- Takes 270 W from a processor lid, 48 x 70 mm, and spreads it into five heat pipes and a block of fins on top. Datum: lid centre; y along the air, front negative; z up from the lid.
- Pipes: 6 mm wide, pressed to 5.1 mm high with flat backs, soldered in at x 0, ±7, ±14, rear ends at y 33. Their backs lie just under the fins' feet, at z 7.
- Centre pipe: turns up at R16 from y −31.5. The ±7 pair climbs forward at 19° from y −21, bent at R18. The ±14 pair turns out 35° near y −9, also at R18, and rises at (±29.5, −31), R16.
- A 2 mm steel frame, underside z 4.75, presses on both ends with 1,000 N in all. Its window is 59.4 x 73.4 mm, corners R2. At |x| < 17 it opens further, to y ±43, for the carrier's clips, and to y −45 at the centre pipe.
- A carrier clips over the two ends, 80 mm apart, at |x| < 17.
- Face flat within 0.05 mm in use.
- 50,000 a year.

Copper spreads the heat and takes solder without plating. The blank is sawn from flat bar and milled, and the contact face is skimmed after soldering so that the oven's distortion goes.

The plate is 60 × 80 mm, which covers the lid and gives the carrier its two edges. A 59 × 73 mm pad fills the frame's window with 0.2 mm of play and rises to 7 mm. That leaves a 3.5 mm ledge at each end, 4.75 mm thick, for the frame and the clips.

The grooves are 6.2 mm wide, so each pipe rests on the floor with 0.1 mm for solder at each flank. They are 5.2 mm deep, over 1.8 mm of copper. At 7 mm pitch, 0.8 mm ribs stand between them.

Each groove follows its pipe until the pipe has climbed clear; the middle one crosses the front ledge on its way. At the rear each ends round, just behind the pipe, so 2.4 mm of the rear ledge stays whole for the clips.

The part in CadQuery (millimetres):

```python
"""Contact plate. Copper: a pad that fills the frame's window, a ledge at each end that the frame presses on, five pipe grooves."""

from math import radians, tan
import cadquery as cq

STANDING = (True, True, False)
PLATE_W, PLATE_L, PAD_W, PAD_L, PAD_R = 60, 80, 59, 73, 2  # covers the LGA4189 lid
DECK, PROUD = 7, 0.25  # the pad stands proud of the frame, so that the low block always seats on copper
FRAME_T = 2
FLOOR = DECK - PROUD
LEDGE = FLOOR - FRAME_T
PIPE_D, PIPE_BEND, SOLDER = 6, 18, 0.1
RISER_BEND = 16  # the centre pipe and the ±14 pair turn up at this radius
SEAT_D = PIPE_D + 2 * SOLDER  # the grooves leave a gap for the solder
FLAT_H = 5.1
PIPE_Z = DECK - SOLDER - FLAT_H + PIPE_D / 2
PIPE_PITCH, PIPE_REAR, RISE_Y, SIDE_PIPE_ANGLE = 7, 33, -21, 35  # their run in the plate
END_PLAY = 1.5  # the grooves stop just behind the pipes, and leave the rear ledge to the carrier's clips
TIP_SUNK = 1
MID_PIPE_Y, SIDE_PIPE_X, SIDE_PIPE_Y = -47.5, 29.5, -31
ARM_SWEEP = 16
SUPPORT_TOP = 24
SUPPORT_FRONT = -97
ARM_W = 10
TOWER_TOP = 65
WING_Y = SUPPORT_FRONT + ARM_W / 2


def bent(points, radii):
    """The centre line of a pipe: straights through the points, with a bend at each inner one."""
    points = [cq.Vector(*p) for p in points]
    here, edges = points[0], []
    for before, corner, after, r in zip(points, points[1:], points[2:], radii):
        into, out = (corner - before).normalized(), (after - corner).normalized()
        reach = r * tan(into.getAngle(out) / 2)
        start, end = corner - into * reach, corner + out * reach
        edges += [cq.Edge.makeLine(here, start), cq.Edge.makeTangentArc(start, into, end)]
        here = end
    return cq.Wire.assembleEdges(edges + [cq.Edge.makeLine(here, points[-1])])


def mid_path(rear=PIPE_REAR):
    return bent([(0, rear, PIPE_Z), (0, MID_PIPE_Y, PIPE_Z), (0, MID_PIPE_Y, TOWER_TOP - TIP_SUNK)], [RISER_BEND])


def side_path(side, rear=PIPE_REAR):
    x, riser = side * 2 * PIPE_PITCH, (side * SIDE_PIPE_X, SIDE_PIPE_Y)
    knee = SIDE_PIPE_Y + (SIDE_PIPE_X - abs(x)) / tan(radians(SIDE_PIPE_ANGLE))
    return bent([(x, rear, PIPE_Z), (x, knee, PIPE_Z), (*riser, PIPE_Z), (*riser, TOWER_TOP - TIP_SUNK)], [PIPE_BEND, RISER_BEND])


def arm_path(side, rear=PIPE_REAR):
    """A pipe of the ±7 pair, as far as the top of its climb."""
    x = side * PIPE_PITCH
    return bent([(x, rear, PIPE_Z), (x, RISE_Y, PIPE_Z), (x, WING_Y + ARM_SWEEP, SUPPORT_TOP)], [PIPE_BEND])


def groove_paths(rear):
    """The pipes' centre lines, left to right, from just behind their ends to well above the plate."""
    return [side_path(-1, rear), arm_path(-1, rear), mid_path(rear), arm_path(1, rear), side_path(1, rear)]


plate = cq.Workplane("XY").box(PLATE_W, PLATE_L, LEDGE, centered=STANDING)
pad = cq.Workplane("XY").box(PAD_W, PAD_L, DECK, centered=STANDING).edges("|Z").fillet(PAD_R)
plate = plate.union(pad)

groove_rear = PIPE_REAR + END_PLAY
r = PIPE_D / 2
for column, path in zip(range(-2, 3), groove_paths(groove_rear)):
    section = cq.Workplane("XZ", origin=(column * PIPE_PITCH, groove_rear, PIPE_Z))
    groove = (
        section.moveTo(-SEAT_D / 2, r)
        .lineTo(-SEAT_D / 2, 0)
        .tangentArcPoint((r, -r))
        .lineTo(SOLDER, -r)
        .tangentArcPoint((r, r))
        .lineTo(SEAT_D / 2, r)
        .close()
        .sweep(path, transition="transformed")
    )
    # its round end
    end = (
        cq.Workplane("XZ", origin=(column * PIPE_PITCH, groove_rear, PIPE_Z))
        .moveTo(0, r)
        .lineTo(0, -r)
        .lineTo(SOLDER, -r)
        .tangentArcPoint((r, r))
        .lineTo(SEAT_D / 2, r)
        .close()
        .revolve(180, (0, 0), (0, 1))
    )
    plate = plate.cut(groove).cut(end)

result = plate
```
